A quadcopter's flight controller needs a seat above the hub, away from the power leads. The seat rests on four posts.

- Posts: 5.2 mm across, with M2.5 threads, at the corners of a 49.5 mm square. Cap screws with 4.5 mm heads enter from above.
- Controllers of any make, up to 36 mm wide, with no common hole pattern. They must be held along either direction and come off without tools.
- Small leads and the receiver's aerial need places to be tied down.
- Load: a controller of some 50 g, in flight and in landings at 3 g.
- The bare airframe has a tight mass limit.
- Needed: 2,000 a year.

With no common hole pattern, straps must hold the controller, so the deck is a flat sheet with slots. I rout it from 1.6 mm carbon-epoxy sheet; the load is under 2 N, and the thickness is enough to carry the screws.

A 55 mm square with 2.5 mm corners just holds the posts: from each hole's centre to the edge is 2.75 mm, so a 4.5 mm screw head sits wholly on the sheet. Four slots, 31 x 2 mm, lie along the sides. Their inner edges are 38 and 40 mm apart, so a strap comes up close beside a 36 mm controller, whichever way it runs. Four 2 mm holes near the corners take thin ties.

The middle has a 4 mm hole, a cross of 1.5 mm slots and a diamond of 1.2 mm slits, which take out a little more mass. The slits set the smallest cutter at 1 mm.

The model, in CadQuery:

```python
"""Upper deck."""

import cadquery as cq

SHEET = 1.6
POST_HOLE = 2.7
ARM_ANGLES = (45, 135, 225, 315)
DECK, DECK_CORNER_R, DECK_SLOT_W, FINE_SLOT_W = 55, 2.5, 2, 1.2
UPPER_SLOT_X, UPPER_SLOT_Y, UPPER_SLOT_L = 20, 21, 31
UPPER_PIN_X, UPPER_PIN_Y, UPPER_PIN_D = 17.5, 24.5, 2
UPPER_CENTRE_D = 4
UPPER_CROSS_AT, UPPER_CROSS_L, UPPER_CROSS_W = 7.5, 7, 1.5
UPPER_DIAMOND_AT, UPPER_DIAMOND_L = 15, 13
POST_AT = 35  # on the arms' lines


deck = (
    cq.Workplane("XY")
    .box(DECK, DECK, SHEET, centered=(True, True, False))
    .edges("|Z")
    .fillet(DECK_CORNER_R)
    .faces(">Z")
    .workplane(origin=(0, 0, 0))
    .polarArray(POST_AT, ARM_ANGLES[0], 360, len(ARM_ANGLES))
    .circle(POST_HOLE / 2)
    # Strap slots and tie holes
    .pushPoints([(-UPPER_SLOT_X, 0), (UPPER_SLOT_X, 0)])
    .slot2D(UPPER_SLOT_L, DECK_SLOT_W, 90)
    .pushPoints([(0, -UPPER_SLOT_Y), (0, UPPER_SLOT_Y)])
    .slot2D(UPPER_SLOT_L, DECK_SLOT_W)
    .rarray(2 * UPPER_PIN_X, 2 * UPPER_PIN_Y, 2, 2)
    .circle(UPPER_PIN_D / 2)
    # Centre hole in a cross and a diamond of slits
    .pushPoints([(0, 0)])
    .circle(UPPER_CENTRE_D / 2)
    .polarArray(UPPER_CROSS_AT, 0, 360, 4)
    .slot2D(UPPER_CROSS_L, UPPER_CROSS_W)
    .polarArray(UPPER_DIAMOND_AT, ARM_ANGLES[0], 360, len(ARM_ANGLES))
    .slot2D(UPPER_DIAMOND_L, FINE_SLOT_W, 90)
    .cutThruAll()
)

result = deck
```
